This double gear sits in the middle of a small wheel drive and turns on a fixed 2 mm steel pin. Heights are from the boss on which it rests.

- Driven by an acetal pinion: 12 teeth, module 0.5, 15.0 mm away, from -0.5 to 3.8 high. The reduction is 4 : 1.
- Drives an acetal gear: 42 teeth, module 0.7, 18.9 mm away, from 4.0 to 10.0 high. The reduction is 3.5 : 1.
- The case's ceiling is at 10.6.
- The driven gear's shaft, 10 mm thick, passes beside it.
- When the wheel stalls on a sill, the driven gear takes 0.6 N m. In normal running this gear turns at about 290 rpm, in grease.
- Pressure angle is 20°. Both mating gears are shifted by 0.35 module, the pinion outward and the gear inward.
- Yearly need: 100,000.

The ratios fix 48 teeth for the wheel and 12 for the pinion, moulded as one piece so that no joint has to carry the torque. Both mates are acetal; nylon against acetal wears less than acetal against itself.

The stalled wheel puts 0.6 N m / 14.7 mm = 41 N on the pinion. Over the 6 mm of mesh that is about 32 MPa at the root, with a form factor of 0.3, which PA6 stands for short peaks. The pinion is 7.2 mm long and overlaps its mate at both ends.

Twelve teeth would be undercut, so the pinion is shifted outward by 0.35 module and the wheel inward by as much, which keeps both centre distances. The wheel is 3 mm wide. A ring recess thins its web to 1.8 mm, close to the rim's thickness, so that it shrinks evenly and stays round. Total length is 10.2 mm, which leaves 0.4 mm of end play.

The part in FreeCAD (millimetres):

```python
"""Second gear."""

import FreeCAD as App
import Part
from FreeCAD import Vector
from math import acos, cos, degrees, pi, radians, sin, tan

FINE, COARSE, SHIFT = 0.5, 0.7, 0.35
PINION_T = 12
CLUSTER_T = 48
PIN_BORE = 2.2
W_SECOND = 7.0
GEAR_W = 3.0
W_DOME = 17.5


def polar(r, angle):
    return Vector(r * cos(radians(angle)), r * sin(radians(angle)), 0)


def gear(module, teeth):
    """Involute teeth. A pinion has a tooth on its x axis, a wheel a gap."""
    shift, phase = (SHIFT, 0) if teeth == PINION_T else (-SHIFT, 180 / teeth)
    pitch, pressure = module * teeth / 2, radians(20)
    base, root, tip = pitch * cos(pressure), pitch - module * (1.25 - shift), pitch + module * (1 + shift)

    def half(r):
        roll = acos(base / max(r, base))
        return degrees((pi / 2 + 2 * shift * tan(pressure) - 0.1) / teeth + tan(pressure) - pressure - tan(roll) + roll)

    # The root lies inside the base circle, so each flank ends in a radial line
    flank = (base, base + 0.4 * (tip - base), tip)
    edges = []
    for k in range(teeth):
        middle = phase + k * 360 / teeth
        a, b, c = [polar(r, middle - half(r)) for r in flank]
        d, e, f = [polar(r, middle + half(r)) for r in reversed(flank)]
        foot_in = polar(root, middle - half(root))
        foot_out = polar(root, middle + half(root))
        foot_next = polar(root, middle + 360 / teeth - half(root))
        edges += [
            Part.LineSegment(foot_in, a).toShape(),
            Part.Arc(a, b, c).toShape(),
            Part.LineSegment(c, d).toShape(),
            Part.Arc(d, e, f).toShape(),
            Part.LineSegment(f, foot_out).toShape(),
            Part.LineSegment(foot_out, foot_next).toShape(),
        ]
    return Part.Face(Part.Wire(edges))


def block(face, z0, z1):
    return face.translated(Vector(0, 0, z0)).extrude(Vector(0, 0, z1 - z0))


module = COARSE
length = W_DOME - W_SECOND - 0.3

wheel = block(gear(FINE, CLUSTER_T), 0, GEAR_W)
pinion = block(gear(module, PINION_T), GEAR_W, length)
part = wheel.fuse(pinion).removeSplitter()

recess = Part.makeCylinder(9.6, 1.2).cut(Part.makeCylinder(3.2, 1.2))
part = part.cut(recess)
part = part.cut(Part.makeCylinder(PIN_BORE / 2, length))

result = part
Part.show(result)
```
